This part covers a floor robot's right drive wheel and holds down its swinging arm. Datum: robot's middle on the floor; x outward to the right, y rearward, z up.

- Wheel: 63 x 17 at (106.1, 0, 31.5). It needs stops after 1 mm of rise and 25 degrees of drop.
- Arm: gear case at x 115.6 to 131.6, radius 20 round the axle. Its 28 mm sleeve, slightly tapered, turns about y -47, z 27. Lower bearings: x 86.5 to 88.9 and 112.6 to 115, up to z 20.
- Arm's lever: 6 wide, x 115.6 to 119.4, up to a peg at y -55.5, z 58.6 that reaches x 128.6.
- Spring: hooks at (125, 19, 58.6), pulls 12 N forward.
- Chassis bosses: 6.1 across, tops at z 27.8, at (92, -68), (139.5, -14), (124, 29), for 2.9 mm screws.
- Microswitch: on z 54.4, holes at (107.8, -33) and (101.3, -33).
- Deck: z 63.8, recessed to z 65 over the tyre. Against dirt, a rim reaches down to z 62.2 round the arch; inside it measures x 94.2 to 119.1, y -22.4 to 22.4.
- Wet dust. 50,000 a year.

One ABS moulding can be cover, upper bearing and both stops. Its foot lies at z 27, level with the sleeve's axis, so the housing drops on from above.

Two walls, about 2.5 mm thick, carry the upper half bearings, each bored straight, to 27.7 and 28.3 mm, which leaves the tapered sleeve 0.3 mm of play. The roof's inner face is at 52.5 mm: the arm's 20 mm end touches it after 1 mm of rise. The lever passes through a slot in the roof, whose rear end stops it at 25 degrees of drop. Bare, the slot would let wet dust up to the switch and into the robot: about 12 x 4.5 mm is open behind the lever, and 9 x 7 mm under the peg, 117 mm2 in all. So a 0.3 mm rubber sheet of 20 x 25 mm is glued on the roof, at x 111.7 to 131.7, y -61.5 to -36.5.

The sheet has a hole of 4 x 7 mm, at x 115.5 to 119.5, y -58.2 to -51.2, where the lever stands while the wheel is on level floor; about 4 mm2 then stays open. From the middle of the hole's rear edge a slit runs 12.5 mm back and ends in a 4 mm cross cut, 0.4 mm behind the slot, so the lever parts the rubber as the wheel drops and still stops on the roof. With the wheel fully down the hole itself, 28 mm2, is open. The glue keeps 1.5 mm off the slot on both sides of the slit, to let the lips bend up. The sheet is slipped over the peg before the switch and the spring go on. The spring, 7 mm across, clears it by 0.2 mm when the wheel is right up; a 0.5 mm sheet would touch.

The wheel's top comes to 64 mm, above the deck's underside. The arch is therefore open on top, and the tyre runs in the deck's recess.

A 4.7 mm post holds the spring. 12 N x 4.2 mm gives about 5 MPa at its foot, little for ABS. The switch gets a screw hole and a peg.

The three ears fit over the chassis bosses, one closely and two with more play, so that moulding tolerances don't make them bind.

CAD program (build123d, mm):

```python
"""Right wheel housing. In this program x runs to the robot's left, so the finished part lies at negative x."""

import math
from build123d import *

SIDES = (1, -1)  # left, right
DRAFT = 0.6
PIN_DRAFT = 0.52
BOSS = 4.6
BIG_CLEAR = 3.3
BIG_BOSS = 6
SWITCH_PILOT = 1.6
DECK_Z = 63.8
SWITCH_HOLES = (6.5, 1.75)
LEAF_TIP = (13, -8)
LEAF_PRESSED = -3.55
WHEEL_D = 63
AXLE, PIVOT, DROP_ANGLE = (0, WHEEL_D / 2), (-47, 27), 25
ARM_X = 115.6
ARM_R = 20
WHEEL_RISE = 1  # left to the upper stop: the wheel runs on its spring
SLEEVE_D = 28
SADDLE_X = (86.5, 112.6)
SADDLE_T = 2.4
LEVER_W, LEVER_T, LEVER_LEAN = 6, 3.8, 15
SPRING_X, SPRING_Z, SPRING_POST_Y, SPRING_PEG_D, SPRING_PEG_END = 125, 58.6, 19, 4.6, 128.6
HOUSING_ROOF, HOUSING_TOP = AXLE[1] + ARM_R + WHEEL_RISE, 54.4
HOUSING_SCREWS, HOUSING_EAR, HOUSING_SPIGOT = ((92, -68), (139.5, -14), (124, 29)), 3, 0.8


def polar(centre, r, angle):
    return centre[0] + r * math.cos(math.radians(angle)), centre[1] + r * math.sin(math.radians(angle))


def bearing_of(a, b):
    return math.degrees(math.atan2(b[1] - a[1], b[0] - a[0]))


LEVER_L, LEVER_DOWN = (SPRING_Z - PIVOT[1]) / math.cos(math.radians(LEVER_LEAN)), DROP_ANGLE - LEVER_LEAN
SPRING_PEG = polar(PIVOT, LEVER_L, 90 + LEVER_LEAN)
LEVER_STOP_Y = PIVOT[0] + (HOUSING_TOP - PIVOT[1]) * math.tan(math.radians(LEVER_DOWN)) + LEVER_W / 2 / math.cos(math.radians(LEVER_DOWN))
DROP_SWITCH = (ARM_X + LEVER_T / 2 - LEAF_TIP[0], polar(PIVOT, LEVER_L, 90 - LEVER_DOWN)[0] + LEVER_W / 2 - LEAF_PRESSED, HOUSING_TOP)  # pressed in the last 2 degrees of the drop
WELL_CENTRE = (AXLE[0], AXLE[1] + WHEEL_RISE)


def rect(x0, x1, y0, y1, r=0):
    with BuildSketch() as sk, Locations(((x0 + x1) / 2, (y0 + y1) / 2)):
        RectangleRounded(abs(x1 - x0), abs(y1 - y0), r) if r else Rectangle(abs(x1 - x0), abs(y1 - y0))
    return sk.sketch


def discs(points, d):
    with BuildSketch() as sk, Locations(*[p[:2] for p in points]):
        Circle(d / 2)
    return sk.sketch


def disc(d, at=(0, 0)):
    return discs([at], d)


def outline(points):
    """A polygon; a third number rounds that corner."""
    turn = sum(a[0] * b[1] - a[1] * b[0] for a, b in zip(points, [*points[1:], points[0]]))
    with BuildSketch() as sk:
        Polygon(*[p[:2] for p in (points if turn > 0 else points[::-1])], align=None)
        for x, y, r in (p for p in points if len(p) > 2):
            fillet(sk.vertices().sort_by_distance((x, y, 0))[0], r)
    return sk.sketch


def hull(*circles):
    """Tangents round circles (x, y, r), listed anticlockwise."""
    pairs = list(zip(circles, [*circles[1:], circles[0]]))
    out = [bearing_of(a, b) - math.degrees(math.acos((a[2] - b[2]) / math.dist(a[:2], b[:2]))) for a, b in pairs]
    with BuildSketch() as sk:
        with BuildLine():
            for k, (a, b) in enumerate(pairs):
                ThreePointArc(*[polar(a, a[2], out[k - 1] + f * ((out[k] - out[k - 1]) % 360)) for f in (0, 0.5, 1)])
                Line(polar(a, a[2], out[k]), polar(b, b[2], out[k]))
        make_face()
    return sk.sketch


def grown(sketch, by):
    with BuildSketch() as sk:
        add(sketch)
        offset(amount=by, kind=Kind.INTERSECTION)
    return sk.sketch


def prisms(sketches, z0, z1, draft=DRAFT, on=Plane.XY):
    """Each face extruded from height z0, where it has its size, to z1, narrowing by the draft."""
    way, solids = on.z_dir * math.copysign(1, z1 - z0), []
    for sketch in sketches if isinstance(sketches, list) else [sketches]:
        for face in sketch.faces():
            solid = Solid.extrude(on.offset(z0) * face, way * abs(z1 - z0))
            walls = [f for f in solid.faces() if abs(f.normal_at().dot(way)) < 0.5]
            solids.append(solid.draft(walls, Plane(on.offset(z0).origin, z_dir=way), draft) if draft else solid)
    return solids


def pad(sketches, z0, z1, draft=DRAFT, on=Plane.XY):
    add(prisms(sketches, z0, z1, draft, on))


def pocket(sketches, z0, z1, draft=DRAFT, on=Plane.XY):
    add(prisms(sketches, z0, z1, draft, on), mode=Mode.SUBTRACT)


def holes(points, d, z0, z1, on=Plane.XY):
    pocket(discs(points, d), z0, z1, 0, on)


def cored(points, d, z0, z1, on=Plane.XY):
    """Deep holes, narrowing from their mouth at z0."""
    pocket(discs(points, d), z0, z1, PIN_DRAFT, on)


def trim(solids):
    add(solids, mode=Mode.INTERSECT)


def switch_holes(at):
    """For its screw, and for a peg."""
    return [(at[0] + s * SWITCH_HOLES[0] / 2, at[1] + SWITCH_HOLES[1]) for s in SIDES]


def sleeve_r(x):
    return SLEEVE_D / 2 - (ARM_X - x) * math.tan(math.radians(DRAFT))


def arch(at, r, low):
    """A round top on flaring legs."""
    return hull((at[0], at[1], r), (at[0], low - 30, r + (at[1] - low + 30) * math.sin(math.radians(1)))) & rect(at[0] - 2 * r, at[0] + 2 * r, low, at[1] + 2 * r)


def wheel_housing_body(inset=0):
    base = PIVOT[1] - inset
    plan = [(SADDLE_X[0], -63.8, 2), (130, -63.8), (134.8, -59), (134.8, 24, 2), (112, 24), (112, -30.3), (SADDLE_X[0], -30.3, 2)]
    with BuildPart() as body:
        pad(arch(WELL_CENTRE, WHEEL_D / 2 + 4.6 - inset, base), 90, 125, 0, Plane.YZ)
        trim(prisms(rect(94.2 + inset, 119 - inset, -40, 40), base, DECK_Z - 0.3 - inset))
        pad(grown(outline(plan), -inset) if inset else outline(plan), base, HOUSING_TOP - inset)
    return body.part


def make_left_wheel_housing():
    base = PIVOT[1]
    with BuildPart() as housing:
        add(wheel_housing_body())
        pad([disc(9, at) for at in HOUSING_SCREWS] + [rect(88, 96, -68, -62), rect(133, HOUSING_SCREWS[1][0] + 4.5, -18.5, -9.5, 1.5), rect(120, 128, 22, 29)], base, base + HOUSING_EAR, 0)
        pocket(rect(SADDLE_X[0] + SADDLE_T, SADDLE_X[1], -61.6, -32.5), base, HOUSING_ROOF)
        pocket(rect(96.3, SADDLE_X[1], -36, -30.8), base, 46.5)
        pocket(outline([(ARM_X - 0.5, -61.6), (129, -61.6), (132.3, -58), (132.3, 22), (ARM_X - 0.5, 22)]), base, HOUSING_ROOF)
        add((prisms(arch(WELL_CENTRE, WHEEL_D / 2 + 2.5, base), 90, 125, 0, Plane.YZ)[0] & prisms(rect(96.3, 116.9, -40, 40), base, 70)[0]).solids(), mode=Mode.SUBTRACT)
        pocket(rect(96.9, 116.3, -19, 19), 58, 66, 0)
        for x, reach in zip(SADDLE_X, (0.5, 3)):
            holes([PIVOT], 2 * sleeve_r(x + SADDLE_T) + 0.3, x - 0.5, x + SADDLE_T + reach, Plane.YZ)
        front, (screw, peg) = SPRING_PEG[0] - LEVER_W / 2 - 0.5, switch_holes(DROP_SWITCH)
        pocket(rect(ARM_X - 0.3, ARM_X + LEVER_T + 0.4, front, LEVER_STOP_Y) + rect(ARM_X + 2, SPRING_PEG_END + 0.5, front, front + LEVER_W + 1), HOUSING_ROOF - 0.5, HOUSING_TOP + 1, 0)  # a slit rubber sheet, glued on the roof, closes it round the lever
        pad(disc(SPRING_PEG_D + 0.1, (SPRING_X, SPRING_POST_Y)), HOUSING_TOP, DECK_Z - 0.3)  # the deck keeps the spring's hook on it
        cored([(SPRING_X, SPRING_POST_Y)], 1.8, DECK_Z, HOUSING_TOP + 2)
        pad(disc(BOSS - 0.2, screw), HOUSING_ROOF, HOUSING_TOP - 6.5)
        cored([screw], SWITCH_PILOT, HOUSING_TOP, HOUSING_TOP - 5.3)
        pad(disc(1.9, peg), HOUSING_TOP, HOUSING_TOP + 3, 0)
        holes(HOUSING_SCREWS, BIG_CLEAR, base, base + HOUSING_EAR)
        for at, play in zip(HOUSING_SCREWS, (0.2, 0.7, 0.4)):  # the ears sit over the chassis's bosses
            pocket(disc(BIG_BOSS + 0.1 + play, at), base + HOUSING_SPIGOT, base, -15)
    return housing.part


part = make_left_wheel_housing()

with BuildPart() as right:
    add(part)
    mirror(about=Plane.YZ, mode=Mode.REPLACE)

result = right.part
```
